A customer's motor turns this shaft, and the shaft turns a belt pulley. Measure along it from the belt's middle, z = 0, toward the motor.

The pulley has a 16 mm bore with a keyway for a 5 × 5 × 16 mm key. Its back end is at z = −10, and on the motor side it has a recess of 20 mm diameter from z = 8 to its front end at 9.75. Bearings with 15 mm bore sit at z = −17 to −10 and 10 to 17. The block's outer face is at z = 21, with a 14 mm hole for the shaft. The coupling has a 12 mm bore and a 4 mm key, and wants 30 mm of shaft outside the block.

The pulley and the back bearing are already in place when the shaft goes in from the motor side, with its front bearing on. Torque peaks at 10 N m, and the belt pulls 1,470 N sideways at z = 0. We build 1,000 a year.

Because the shaft enters from one side, its diameters rise from the blind end: a 15 mm journal, a 16.03 mm pulley seat, then an 18 × 2 mm collar. The collar sits in the pulley's recess and is also the shoulder for the front bearing. Beyond it the shaft steps down to 15 and 12 mm, so that bearing goes on from the motor end.

The pulley seat is 0.03 mm over the bore, a press fit, with the key as a second path for the torque.

Bending is 1,470 × 27 / 4 = 9.9 N m between the bearing centres. On the 13 mm circle left under the pulley's keyway that is 46 MPa. Under the coupling's keyway a 9.5 mm circle is left, and 10 N m twists it to about 59 MPa. C45 carries both without hardening.

The shaft is 68.5 mm long, turned in two collet settings, with both keyways milled on the same side. The journals and the pulley seat are then ground to size, because k5 leaves a band of only 0.008 mm. An M4 thread in the input end leaves 1.5 mm under the keyway.

The part in CadQuery (millimetres):

```python
"""Long drive shaft."""

import cadquery as cq

PITCH = {3: 0.5, 4: 0.7, 5: 0.8}
BLOCK_W = 42
BEARING_IN = 10
JOURNAL_D, JOURNAL_END = 15.005, 17.5  # k5
HUB_SEAT_D, HUB_SEAT_START, HUB_SEAT_TAPER = 16.03, -9.8, 1  # s6: the pulley is pressed on and holds 16 N m without its key
COLLAR_D, COLLAR_T, SHAFT_EDGE = 18, 2, 0.5  # collar
INPUT_D = 12
INPUT_LONG = 30
INPUT_TAP = 10
KEY_W, KEY_L, KEY_SINK, KEY_AT = 5, 16, 3, -0.6  # DIN 6885
INPUT_KEY_W, INPUT_KEY_L, INPUT_KEY_SINK, INPUT_KEY_END = 4, 12, 2.5, 3  # DIN 6885, on the same side as the pulley's key
PULLEY_BORE = 16


def hole(d, depth):
    return cq.Workplane("XY").circle(d / 2).extrude(-depth)


def drill_depth(m, depth):
    return round(depth + 1.5 * PITCH[m] + 0.15, 1)


def tapped(m, depth):
    return hole(m, depth).union(hole(m - PITCH[m], drill_depth(m, depth)))


def shaft_outline(reach, stock=0):
    """(radius, z) from the blind end to the input end; reach: how far the input stands out of its block; stock: for grinding."""
    r, seat, collar = JOURNAL_D / 2 + stock, HUB_SEAT_D / 2 + stock, COLLAR_D / 2
    e, shoulder = SHAFT_EDGE, BEARING_IN - COLLAR_T
    points = [(r - e - stock, -JOURNAL_END), (r, e + stock - JOURNAL_END), (r, HUB_SEAT_START), (seat, HUB_SEAT_START + HUB_SEAT_TAPER),
              (seat, shoulder), (collar, shoulder), (collar, BEARING_IN), (r, BEARING_IN), (r, JOURNAL_END - e - stock), (r - e - stock, JOURNAL_END)]
    if reach:
        end = BLOCK_W / 2 + reach
        points += [(INPUT_D / 2, JOURNAL_END), (INPUT_D / 2, end - e), (INPUT_D / 2 - e, end)]
    return points


def input_key_at(reach):
    return BLOCK_W / 2 + reach - INPUT_KEY_END - INPUT_KEY_L / 2


reach = INPUT_LONG
tap = INPUT_TAP

points = shaft_outline(reach)
part = (
    cq.Workplane("XZ")
    .polyline([(0, points[0][1]), *points, (0, points[-1][1])])
    .close()
    .revolve(360, (0, 0), (0, 1))
)
part = part.cut(
    cq.Workplane("YZ")
    .workplane(offset=PULLEY_BORE / 2 - KEY_SINK)
    .center(0, KEY_AT)
    .slot2D(KEY_L, KEY_W, 90)
    .extrude(KEY_W)
)
if reach:
    part = part.cut(
        cq.Workplane("YZ")
        .workplane(offset=INPUT_D / 2 - INPUT_KEY_SINK)
        .center(0, input_key_at(reach))
        .slot2D(INPUT_KEY_L, INPUT_KEY_W, 90)
        .extrude(INPUT_KEY_W)
    )
if tap:
    part = part.cut(tapped(4, tap).translate((0, 0, points[-1][1])))

result = part
```
